- Closes a service opening in a sheet-steel cover on a robot. Behind one such opening are 380 V plugs, behind the other battery cells and the 380 V terminals of a socket.
- Opening: 134 wide, 124 high, in a flat face at least 189 × 164 mm. Datum: the opening's centre.
- Four M4 nuts in the cover, at ±77 mm across and ±55 mm up.
- A 3 mm foam gasket goes between and is to be squeezed by 1 mm.
- Splashes of water and release agent.
- The lid must take an earth connection on its inner side.
- Each robot has two such openings, so 400 lids are needed a year.

A flat plate is enough here, since the gasket makes up the height and the nuts are in the cover. It is laser-cut from DC01 with no bends and no tooling. Steel also lets an earth stud be welded to the inside afterwards.

The outline is 172 × 144 mm with 6 mm corners. It overlaps the opening by 19 mm at the sides, where the screws stand, and by 10 mm above and below. That gives the foam an unbroken band, and stays within the flat face.

The plate is 2 mm thick because it has no folded rim to stiffen it and spans 154 mm between screws while pressing on foam. It is (2 / 1.2)³ = 4.6 times as stiff as 1.2 mm cover sheet. Four plain 4.5 mm holes give the M4 screws 0.25 mm of room all round for the nuts' position.

Whoever opens a lid, even just to change the cells, can reach 380 V parts. Each lid must therefore get the electric-shock warning sign (ISO 7010 W012) as a sticker on its painted outside, with the note that the 380 V is to be locked off and the drives discharged before the screws are undone. The plate itself stays as drawn.

The part in OpenSCAD (millimetres):

```openscad
// Hatch lid.

$fn = 96;

eps = 0.01;

clear_m4 = 4.5;

lid = [172, 144];
corner = 6;
thick = 2;

hatch_screws = [for (side = [-1, 1], high = [-1, 1]) [side * 77, high * 55]];

module outline(size, radius) {
    offset(r = radius)
        square([size.x - 2 * radius, size.y - 2 * radius], center = true);
}

// Cut from sheet
difference() {
    linear_extrude(thick)
        outline(lid, corner);

    for (centre = hatch_screws)
        translate([centre.x, centre.y, -eps])
            cylinder(d = clear_m4, h = thick + 2 * eps);
}
```
